This is the upper deck of a six-armed drone's frame, 60 a year; each arm lifts 143 N at 800 mm radius. From the centre, x right and y aft, the arms point every 60°, the first along +x. Every arm's block takes M4 screws at radii 160.5 and 205.5 mm, 28 mm either side, and one on its axis at 205.5 mm. Midway between arms stand M4 posts at 125 mm and webs at 199 mm, with tabs 1.9 x 20 mm at ±40 mm. Leg blocks take M5 at x ±143, y -106.5 and -73.5, with key access at x ±128 and ±158. Canopy posts take M4 at (±58, ±112). Leads in 16 mm grommets pass at (±158, -51), and screw heads need 8 mm holes at (±35, 110). A 160 mm round circuit board below must lift out upwards.

The plate works in its own plane, as one skin of a sandwich, so it is a flat laser-cut sheet. I use 7075, 1.9 mm thick, for strength at low weight; nothing has to be bent.

Its outline has twelve sides. It reaches 215 mm along each arm, past the outer block screws, and about 205 mm between arms, which leaves 5 mm of metal outside the web slots.

A square hatch of 164 mm with 30 mm corners lets the 160 mm board out without dismantling the frame. Four slots of 84 x 36 mm save weight and pass cables. The two gaps beside the legs have none, because leg screws and grommets need the metal there. Web slots are 0.4 mm larger than the tabs, so six webs can be entered together.

CAD program (FreeCAD, mm):

```python
"""Top plate. A key reaches the leg brackets' screws through it."""

import math
import FreeCAD as App
import Part
from FreeCAD import Vector

CLEAR = {3: 3.4, 4: 4.5, 5: 5.5, 6: 6.6, 8: 8.5}
UP = Vector(0, 0, 1)


def polar(r, angle, z=0.0):
    return Vector(r * math.cos(math.radians(angle)), r * math.sin(math.radians(angle)), z)


def spun(point, angle):
    """A point turned about the upright axis."""
    return App.Rotation(UP, angle).multVec(point)


def grid(xs, ys, z=0.0):
    return [Vector(x, y, z) for x in xs for y in ys]


def both(value):
    return (-value, value)


def prism_fillet(solid, radius):
    """Round the upright edges of a plate."""
    return solid.makeFillet(radius, [e for e in solid.Edges if e.BoundBox.ZLength > 1])


def slot(length, width, t):
    """An upright slot cutter, long in y, centred on the origin."""
    r, y = width / 2, (length - width) / 2
    edges = [
        Part.LineSegment(Vector(r, -y, 0), Vector(r, y, 0)).toShape(),
        Part.Arc(Vector(r, y, 0), Vector(0, y + r, 0), Vector(-r, y, 0)).toShape(),
        Part.LineSegment(Vector(-r, y, 0), Vector(-r, -y, 0)).toShape(),
        Part.Arc(Vector(-r, -y, 0), Vector(0, -y - r, 0), Vector(r, -y, 0)).toShape(),
    ]
    return Part.Face(Part.Wire(edges)).extrude(Vector(0, 0, t))


ARM_ANGLES = range(0, 360, 60)  # six equal arms
GAP_ANGLES = range(30, 360, 60)
PLATE_T = 1.9
PLATE_R, PLATE_EAR = 215, 38
HATCH = 164
HATCH_CORNER = 30
WINDOW_R, WINDOW_SIZE = 165, (84, 36)
WIRE_HOLE_D = 16
PAYLOAD_WIRES = grid(both(158), (-51,))
WEB_R = 199
WEB_TAB = 20
WEB_TAB_AT = 40
TAB_PLAY = 0.4
FRAME_POSTS = [polar(125, angle) for angle in GAP_ANGLES]
CANOPY_POSTS = grid(both(58), both(112))
BLOCK_R = 183
BLOCK_BOLT_X = 22.5
BLOCK_SCREWS = grid(both(22.5), both(28))
LEG_X = 148
LEG_Y = -90
BRACKET_BOLTS = grid((-20, 10), both(16.5))
LEG_BLOCK_X = -5
LEG_BLOCK_TOP = grid((LEG_BLOCK_X,), both(16.5))
INTERLOCK_AT = Vector(0, 92, 0)
INTERLOCK_SCREWS = grid(both(35), both(18))


def frame_plate(t, windows, holes):
    """The twelve-sided plate with its web slots, the holes for arm blocks, posts and leg screws, and a slot at each angle in windows; holes: further rows of (points, diameter)."""
    root_screws = [spun(Vector(BLOCK_R, 0, 0) + p, angle) for angle in ARM_ANGLES for p in BLOCK_SCREWS + [Vector(BLOCK_BOLT_X, 0, 0)]]
    corners = [spun(Vector(PLATE_R, y, 0), angle) for angle in ARM_ANGLES for y in both(PLATE_EAR)]
    plan = Part.Face(Part.makePolygon(corners + corners[:1]))
    plate = prism_fillet(plan.extrude(Vector(0, 0, t)), 10)

    cutters = []
    for angle in windows:
        window = slot(*WINDOW_SIZE, t).translated(Vector(WINDOW_R, 0, 0))
        cutters.append(window.rotated(Vector(0, 0, 0), UP, angle))
    width, length = PLATE_T + TAB_PLAY, WEB_TAB + TAB_PLAY
    for angle in GAP_ANGLES:
        for y in both(WEB_TAB_AT):
            tab = Part.makeBox(width, length, t, Vector(WEB_R - width / 2, y - length / 2, 0))
            cutters.append(tab.rotated(Vector(0, 0, 0), UP, angle))
    for points, d in [(root_screws + FRAME_POSTS, CLEAR[4]), (LEG_BOLTS, CLEAR[5]), *holes]:
        cutters += [Part.makeCylinder(d / 2, t, p) for p in points]
    return plate.cut(cutters)


def at_legs(row):
    return [Vector(s * (LEG_X + p.x), LEG_Y + p.y, 0) for s in (1, -1) for p in row]


LEG_BOLTS = at_legs(BRACKET_BOLTS)
LEG_TOP_SCREWS = at_legs(LEG_BLOCK_TOP)
INTERLOCK_POSTS = [INTERLOCK_AT + p for p in INTERLOCK_SCREWS]

plate = frame_plate(PLATE_T, (30, 90, 150, 270), [(CANOPY_POSTS, CLEAR[4]), (LEG_TOP_SCREWS, CLEAR[5]), (PAYLOAD_WIRES, WIRE_HOLE_D), (INTERLOCK_POSTS[1::2], 8)])
hatch = prism_fillet(Part.makeBox(HATCH, HATCH, PLATE_T, Vector(-HATCH / 2, -HATCH / 2, 0)), HATCH_CORNER)

result = plate.cut(hatch)
Part.show(result)
```
